A drone's battery is strapped up against this part from below. Measure x from the centre line, y rearward and z up from the face toward the battery.

It hangs 5 mm under a deck: M2 screws go up through posts at (0, −3) and (0, −27), and a rubber bumper 8 mm across sits on top at (0, 20). The straps press the pack upward with 268 N in all. A rubber pad 1.5 mm thick, with 5 mm holes round the heads of the two M2 screws, is glued on between the plate and the pack. The pack is up to 37 mm wide and must not touch a screw head.

At the front it passes between two printed legs, 25.6 mm apart. These need guiding lengthwise at y −40.6, by slots 4.6 long and 2.6 high; the grooves leading up to the slots reach out to x ±13.9. M3 screws, with heads 5.5 mm across, and their hex key must get past from below to (±10, −1), (±10, 19) and (±9.5, −30). Keep it light. We build 300 a year.

It is a flat part with many cut-outs, so it is laser cut from 2 mm 7075; only the two post holes are drilled and countersunk afterwards. The countersinks take the screw heads in flush, and the pad keeps the battery 1.5 mm off them.

The plate is 24 mm wide, which leaves 0.8 mm to each front leg, and 71.5 mm long to spread the pack's push. Two tabs, 4 mm long, reach out to x ±13.7 and enter the legs' slots with 0.3 mm to spare at each end.

Notches in the long edges, 6 mm across for the board screws and 8 mm for the front pair, let the screws and the hex key through without removing the plate. Two windows take out metal between the supports. Solid metal stays round both posts and under the bumper, where the load goes up into the deck.

The model, in CadQuery:

```python
"""Battery plate. z = 0 is the underside, which faces the battery."""

import math
import cadquery as cq

M2_CLEAR = 2.2
STACK_Y, STACK_PATTERNS = 9, (30.5, 20)  # flight controller and speed controller: 30.5 x 30.5 and 20 x 20, M3
POSTS = (-3, -27)
COUNTERSINK = 4.5
PLATE_T, PLATE_HALF_W, PLATE_ENDS = 2, 12, (-45.5, 26)
PLATE_TAB = (-40.6, 4, 13.7)  # middle, length, reach: they guide the bridge's legs to their place
PLATE_WINDOWS = [(STACK_Y, 16, 11), (-15, 16, 16)]
PLATE_SLOTS = (7.5, -42, 6, 2.5)
STACK_ACCESS, BRIDGE_ACCESS = 6, 8  # notches through which the screws of a 20 mm stack and of the bridge go in
BRIDGE_SCREW = (9.5, -30)


def both_sides(half):
    return half + [(-x, y) for x, y in reversed(half)]


def square(side, y=0):
    return [(sx * side / 2, y + sy * side / 2) for sx in (-1, 1) for sy in (-1, 1)]


ACCESS = [
    *[(p, STACK_ACCESS) for p in square(STACK_PATTERNS[1], STACK_Y)],
    *[(p, BRIDGE_ACCESS) for p in both_sides([(BRIDGE_SCREW[0] + 1, BRIDGE_SCREW[1])])],
]


def on_notch(edge):
    c = edge.Center()
    return any(math.isclose(math.dist((c.x, c.y), p), d / 2, abs_tol=1e-4) for p, d in ACCESS)


def plate_outline():
    y, length, reach = PLATE_TAB
    tab = [(PLATE_HALF_W, y - length / 2), (reach, y - length / 2), (reach, y + length / 2), (PLATE_HALF_W, y + length / 2)]
    return both_sides([(PLATE_HALF_W, PLATE_ENDS[0]), *tab, (PLATE_HALF_W, PLATE_ENDS[1])])


plate = cq.Workplane("XY").polyline(plate_outline()).close().extrude(PLATE_T)
plate = plate.edges("|Z").filter(lambda e: abs(e.Center().y - PLATE_TAB[0]) < PLATE_TAB[1]).fillet(0.5)
plate = plate.edges("|Z").edges("<Y").fillet(1)
plate = plate.edges("|Z").edges(">Y").fillet(3)

for place, d in ACCESS:
    plate = plate.cut(cq.Workplane("XY").center(*place).circle(d / 2).extrude(PLATE_T))
plate = plate.edges("|Z").filter(on_notch).fillet(0.5)

for y, w, l in PLATE_WINDOWS:
    plate = plate.cut(cq.Workplane("XY").center(0, y).rect(w, l).extrude(PLATE_T).edges("|Z").fillet(2))

x, y, length, width = PLATE_SLOTS
plate = plate.cut(
    cq.Workplane("XY").pushPoints([(-x, y), (x, y)]).rect(length, width).extrude(PLATE_T).edges("|Z").fillet(1.2)
)

underside = cq.Workplane(cq.Plane(origin=(0, 0, 0), xDir=(1, 0, 0), normal=(0, 0, -1)))
result = (
    plate.copyWorkplane(underside)
    .pushPoints([(0, -y) for y in POSTS])  # y runs backwards on the underside
    .cskHole(M2_CLEAR, COUNTERSINK, 90)
)
```
